- Round top of a side table that balances on an axle 457 mm below it. Every gram here works against the balance: 0.75 kg at most.
- At least 270 mm across; holds one 0.25 kg drink.
- Depths are from the upper face, on the centre line.
- Shaft: a tip of 5.4 mm diameter ends flush with the upper face. The top rests on the shaft's shoulder, 5.96 mm across, at 3.7 mm depth.
- Collar: its flange, 39 mm across and 4.5 mm thick, bears from below at 5.7 mm depth. A spigot of 11.96 mm diameter rises 1.8 mm from it. Six M2.5 x 8 screws come up through the flange on a 31 mm circle.
- Worst load: the table's whole weight, 120 N, lifted by one hand 132 mm from the centre.
- No screws may show from above.
- Number needed: 25 a year.

Weight rules out steel: a disc of this size in steel would be about 1.8 kg. In aluminium 6061-T6, 304.8 mm across and 3.2 mm thick, it is about 0.64 kg.

The screws reach 3.5 mm past the flange, which is more than the plate's thickness. So I leave a pad under the middle, 39 mm across and 2.5 mm high, with a 1.5 mm fillet into the plate. The threads are blind: the core holes are 4.9 mm deep and leave 0.8 mm under the upper face.

A 12 mm recess, 2 mm deep, centres the collar, and its floor lies on the shaft's shoulder. The 5.5 mm hole lets the tip through but not the shoulder.

A round is laser-cut from thicker plate. Underside and rim are milled while a vacuum plate holds it flat, and a light skim on the lathe finishes the upper face.

CAD program (CadQuery, mm):

```python
"""Top. Origin in the middle of the top face."""

import cadquery as cq

EDGE = 0.4  # broken edges
TIP_EDGE = 0.3  # the pad's lower edge and the mouth of its recess
TOP_D = 304.8
TOP_T = 3.2
TOP_HOLE_D = 5.5  # under the shaft's size, so that the top sits on its shoulder
TOP_HOLE_EDGE = 0.7
PAD_D = 39  # under the top, as wide as the collar's flange; the one-handed lift bends the plate round it to 100 MPa
PAD_H = 2.5
PAD_FILLET = 1.5
PILOT_D = 12  # the recess in the pad that centres the collar; its floor lies on the shaft's shoulder
PILOT_DEPTH = 2
PAD_SCREWS = 6  # ISO 4762 M2.5 x 8, tightened to 1 kN; the lift pulls at the worst one with 360 N
PAD_SCREW_D = 2.5
PAD_SCREW_CIRCLE = 31
PAD_TAP_DEPTH = 4.2
PAD_CORE_D = 2.05  # drilled with a flat floor
PAD_CORE_DEPTH = 4.9

top = cq.Workplane("XY").circle(TOP_D / 2).extrude(-TOP_T).edges("%CIRCLE").chamfer(EDGE)
top = top.faces("<Z").workplane().circle(PAD_D / 2).extrude(PAD_H)
top = top.edges("%CIRCLE").edges(cq.selectors.RadiusNthSelector(0)).edges(">Z").fillet(PAD_FILLET)

top = top.faces("<Z").workplane().cboreHole(TOP_HOLE_D, PILOT_D, PILOT_DEPTH)
top = top.faces("<Z").edges().chamfer(TIP_EDGE)
top = top.faces(">Z").edges(cq.selectors.RadiusNthSelector(0)).chamfer(TOP_HOLE_EDGE)

top = (
    top.faces("<Z")
    .workplane()
    .polarArray(PAD_SCREW_CIRCLE / 2, 0, 360, PAD_SCREWS)
    .cboreHole(PAD_CORE_D, PAD_SCREW_D, PAD_TAP_DEPTH, PAD_CORE_DEPTH)
)

result = top
```
